On top of each upright of a router's gantry, a seat must carry one end of the cross beam; two per machine make 120 a year. The upright is a welded steel box, 78 mm wide and 120 mm deep, and the datum is its centre at the height of the beam's underside. The beam is a tube with rounded edges, whose flat underside rests from 5 mm in front of the datum to 49 mm behind it, held by four M8 screws at 42 mm across by 24 mm, centred 22 mm behind, which reach 14 mm below its underside, and by a 6 mm pin at their centre. From 15 mm in front of the datum forwards, the moving carriage passes over the upright and hangs 1 mm below the beam's underside, and a grease nipple under it 6.5 mm, while cutting and the head's weight tip the beam forwards with up to about 120 N·m.

Closing the box and giving the beam a threaded seat are one job for one thick plate. It is S235 flat bar, sawn to 78 x 120 mm, because it is welded to the upright all round.

The thickness comes from the screws: they reach 14 mm down, so 15.5 mm holds their whole length in thread. At 120 N·m the rear pair, 39 mm behind the front edge of the beam's flat underside, pulls about 1.5 kN a screw, which is little for M8.

A full-height plate would foul the carriage. The front 47 mm is therefore cut down by 8 mm, which leaves 7 mm of air under the carriage, but only 1.5 mm under its grease nipple, and 7.5 mm of steel to close the box.

Welding pulls the plate out of true. The seat is ground square to the upright afterwards, and only then are the M8 threads tapped and the pin hole drilled.

CAD program (CadQuery, mm):

```python
"""Upright cap. The beam stands on its rear; the moving carriage runs over the step in front."""

import cadquery as cq

DOWEL = 6.0
SIDE_X = 364
PAD_SEAT = 8
Y_RAIL_X = SIDE_X + PAD_SEAT
HG20_TOP = 30
UPRIGHT_X = Y_RAIL_X + HG20_TOP
UPRIGHT_OUT = 480
COLUMN_Y = 325
COLUMN_DEPTH = 120
CAP, CAP_STEP, CAP_HOLES = 15.5, 8, (42, 24)
BEAM_FACE = 315
BEAM_SECTION = (70, 140, 8)
BEAM_SKIM = 3
BEAM_REAR = BEAM_FACE - BEAM_SKIM + BEAM_SECTION[0]
BEAM_MID = BEAM_REAR - BEAM_SECTION[0] / 2

width = UPRIGHT_OUT - UPRIGHT_X
step_length = BEAM_FACE - BEAM_SKIM - COLUMN_Y + COLUMN_DEPTH / 2

step = (
    cq.Workplane("XY", origin=(0, -COLUMN_DEPTH / 2, -CAP_STEP))
    .box(width, step_length, CAP_STEP, centered=(True, False, False))
)

result = (
    cq.Workplane("XY", origin=(0, 0, -CAP))
    .box(width, COLUMN_DEPTH, CAP, centered=(True, True, False))
    .cut(step)
    .copyWorkplane(cq.Workplane("XY", origin=(0, BEAM_MID - COLUMN_Y, 0)))
    .rarray(*CAP_HOLES, 2, 2)
    .hole(8)
    .pushPoints([(0, 0)])
    .hole(DOWEL)
)
```
